An idler gear in a robot's wrist needs an axle. The gear runs on a ball bearing, 25 x 52 x 15 mm, at up to 1,500 rpm in oil. The axle stands still.

Measure from the face of the boss in the cast wrist. The boss has a reamed 20 mm hole that goes right through the wall, about 66 mm, to the open air, so oil must not get past the axle. The bearing has to lie from 12 to 27 mm above the face. The gear's web has a 46 mm hole and starts at 9 mm. A cover's roof is at 41 mm.

At the drive's peak the two meshes push the bearing sideways with 1.06 kN together. The bearing must come off for service with the axle left in place. 1,000 a year.

The axle is held at one end only, so the section at the boss face decides. The bearing's middle is 19.5 mm out: 1.06 kN x 19.5 mm on a 20 mm pin gives 26 MPa, far below what 42CrMo4 bears.

The foot is 30 mm long and 0.04 mm over its hole. That press fit holds the pin and shuts the hole to oil. A collar, 31 x 12 mm, stops on the boss and sets the bearing's height. It touches only the inner ring and passes through the gear's 46 mm hole.

The bearing seat is 25.01 mm, snug enough not to rattle yet easy to draw off. A DIN 471 circlip in a groove at 27 mm keeps the bearing on, and the end at 32 mm stays 9 mm under the roof.

It is turned from bar, with both fits ground.

CAD program (build123d, mm):

```python
"""Idler pin."""

import math
from collections import namedtuple
from build123d import *

X, Y, Z = Vector(1, 0, 0), Vector(0, 1, 0), Vector(0, 0, 1)
PITCH = {3: 0.5, 4: 0.7, 5: 0.8, 6: 1, 8: 1.25, 10: 1.5, 12: 1.75, 16: 2, 20: 2.5}
Seat = namedtuple("Seat", "at up d high cored lead", defaults=(0, 0))  # round, from its floor up; cored: the hole that is there before
Flat = namedtuple("Flat", "at up w h turn", defaults=(0,))  # a milled pad
Land = namedtuple("Land", "at up corners wide")  # a raised rim that is faced
Groove = namedtuple("Groove", "at up length w deep turn", defaults=(0,))  # from its floor up; its walls are finished with the end mill's side
Drilled = namedtuple("Drilled", "spots up d deep reamed", defaults=(False,))
Tapped = namedtuple("Tapped", "spots up d deep pitch", defaults=(0,))
Sunk = namedtuple("Sunk", "spots up d high")  # counterbores and spot faces, from their floors up
Round = namedtuple("Round", "outside inside grooves recesses", defaults=((), (), ()))  # a turned section: (radius, z) points; grooves outside and recesses inside (d, z, width)


def facing(at, up, turn=0):
    """The place at a point whose z looks along up."""
    return Plane(origin=Vector(at), x_dir=Y if abs(up.X) > 0.7 else X, z_dir=up).location * Rot(0, 0, turn)


def steps(*runs, start=0, lead=1, bore=False):
    """The section of a stepped shaft or bore from its (diameter, length) runs, with a lead-in on each edge."""
    points, z, way = [], start, -1 if bore else 1
    for k, (d, length) in enumerate(runs):
        drops = [way * (d - runs[n][0]) / 4 if 0 <= n < len(runs) else lead for n in (k - 1, k + 1)]
        first, last = [min(lead, drop) if d > 12 * bore and drop > 0.2 else 0 for drop in drops]
        points += [(d / 2 - way * first, z), (d / 2, z + first)] if first else [(d / 2, z)]
        z += length
        points += [(d / 2, z - last), (d / 2 - way * last, z)] if last else [(d / 2, z)]
    return points


STOCK = 3
DRAFT = 1.5
PRESS = 0.04
SNUG = 0.01
PAD_CORNER, GROOVE_CORNER = 25, 10  # left by the face mill and by the end mill
RING_LEAD = 2
IDLER_BEARING = (25, 52, 15)
IDLER_FOOT = 20
IDLER_PIN = Round(steps((IDLER_FOOT + PRESS, 30), (31, 12), (IDLER_BEARING[0] + SNUG, 20), start=-30, lead=0.5), (), [(23.9, 27, 1.3)])  # DIN 471 groove


def outline(corners):
    """The face inside corners (x, y) or (x, y, radius)."""
    if sum(corners[k - 1][0] * c[1] - corners[k - 1][1] * c[0] for k, c in enumerate(corners)) < 0:
        corners = corners[::-1]
    points, ends, edges = [Vector(c[0], c[1]) for c in corners], [], []
    for k, p in enumerate(points):
        radius = corners[k][2] if len(corners[k]) > 2 else 0
        a, b = (points[k - 1] - p).normalized(), (points[(k + 1) % len(points)] - p).normalized()
        half = math.acos(max(-1, min(1, a.dot(b)))) / 2
        ends.append((p + a * (radius / math.tan(half)), p + (a + b).normalized() * (radius / math.sin(half) - radius), p + b * (radius / math.tan(half))) if radius else (p,))
    for k, end in enumerate(ends):
        edges += [Edge.make_line(ends[k - 1][-1], end[0]), *([Edge.make_three_point_arc(*end)] if len(end) > 1 else [])]
    return Face(Wire(edges))


def inset(corners, by):
    """The same outline, further in."""
    points, out = [Vector(c[0], c[1]) for c in corners], []
    hand = math.copysign(1, sum(points[k - 1].cross(p).Z for k, p in enumerate(points)))
    for k, p in enumerate(points):
        a, b = (p - points[k - 1]).normalized(), (points[(k + 1) % len(points)] - p).normalized()
        q = p + Z.cross(a + b) * (hand * by / (1 + a.dot(b)))
        out.append((q.X, q.Y, max(corners[k][2] - by * math.copysign(1, hand * a.cross(b).Z), 4)))
    return out


def oblong(w, h, radius, x=0, y=0):
    return [(x + a * w / 2, y + b * h / 2, radius) for a, b in ((1, -1), (1, 1), (-1, 1), (-1, -1))]


def lump(place, corners, high, edge=0, lean=DRAFT):
    """An outline drawn out along the place's z (against it, if high is negative), with draft and a rounded far edge."""
    face = outline(corners)
    with BuildPart() as part:
        extrude(face, high, dir=Z)
        if lean:
            draft(part.faces().filter_by(Plane.XY, reverse=True), Plane.XY, lean if high > 0 else -lean)
        if edge:
            fillet(part.faces().sort_by(Axis.Z)[-1 if high > 0 else 0].edges(), edge)
    return place * part.part


def spun(place, section):
    """A section (radius, z, corner radius) turned about the place's z."""
    with BuildPart() as part:
        revolve(Plane.XZ * outline(section), Axis.Z)
    return place * part.part


def lead_angle(seat):
    return 30 if seat.lead == RING_LEAD else 45


def cutters(cut):
    """What a machined feature takes away."""
    if isinstance(cut, Flat):
        return [lump(facing(cut.at, cut.up, cut.turn), oblong(cut.w, cut.h, PAD_CORNER), STOCK + 1, lean=0)]
    if isinstance(cut, Land):
        return [lump(facing(cut.at, cut.up), inset(cut.corners, -2), STOCK + 1, lean=0)]
    if isinstance(cut, Groove):
        return [lump(facing(cut.at, cut.up, cut.turn), oblong(cut.length, cut.w, GROOVE_CORNER), cut.deep, lean=0)]
    r = cut.d / 2
    if isinstance(cut, Seat):
        slope = math.tan(math.radians(lead_angle(cut)))
        mouth = [(r, cut.high - cut.lead / slope), (r + cut.lead + 0.2 * slope, cut.high + 0.2), (0, cut.high + 0.2)] if cut.lead else [(r, cut.high), (0, cut.high)]
        return [spun(facing(cut.at, cut.up), [(0, 0), (r, 0), *mouth])]
    if isinstance(cut, Sunk):
        section = [(0, 0), (r, 0), (r, cut.high), (0, cut.high)]
    elif isinstance(cut, Tapped):
        pitch = cut.pitch or PITCH[cut.d]
        core, end = r - pitch / 2, -cut.deep - 2 * pitch
        section = [(0, 0.5), (r, 0.5), (r, -cut.deep), (core, -cut.deep), (core, end), (0, end - 0.6 * core)]
    else:
        end = -cut.deep - cut.reamed
        section = [(0, 0.5), (r, 0.5), (r, end), (0, end - 0.6 * r)]
    hole = spun(Pos(), section)
    return [facing(p, cut.up) * hole for p in cut.spots]


def machined(blank, cuts, room=None):
    """A blank less its cored room, with its pads, seats and holes."""
    faces = [shape for cut in cuts if isinstance(cut, (Flat, Land, Groove, Seat, Sunk)) for shape in cutters(cut)]
    holes = [shape for cut in cuts if isinstance(cut, (Drilled, Tapped)) for shape in cutters(cut)]
    with BuildPart() as part:
        add(blank)
        for shapes in (room, faces, holes):
            if shapes:
                add(shapes, mode=Mode.SUBTRACT)
    return part.part


section = IDLER_PIN
cuts = ()

inside = section.inside or [(0, section.outside[0][1]), (0, section.outside[-1][1])]
inside = [p for k, p in enumerate(inside) if p[0] or len(inside) == 2 or any(q[0] for q in inside[max(k - 1, 0):k + 2]) or k in (0, len(inside) - 1)]
with BuildPart() as part:
    with BuildSketch(Plane.XZ):
        Polygon(*section.outside, *inside[::-1], align=None)
        for d, z, width in section.grooves:
            with Locations((d / 2, z)):
                Rectangle(d, width, align=Align.MIN, mode=Mode.SUBTRACT)
        for d, z, width in section.recesses:
            with Locations((0, z)):
                Rectangle(d / 2, width, align=Align.MIN, mode=Mode.SUBTRACT)
    revolve(axis=Axis.Z)

result = machined(part.part, cuts) if cuts else part.part
```
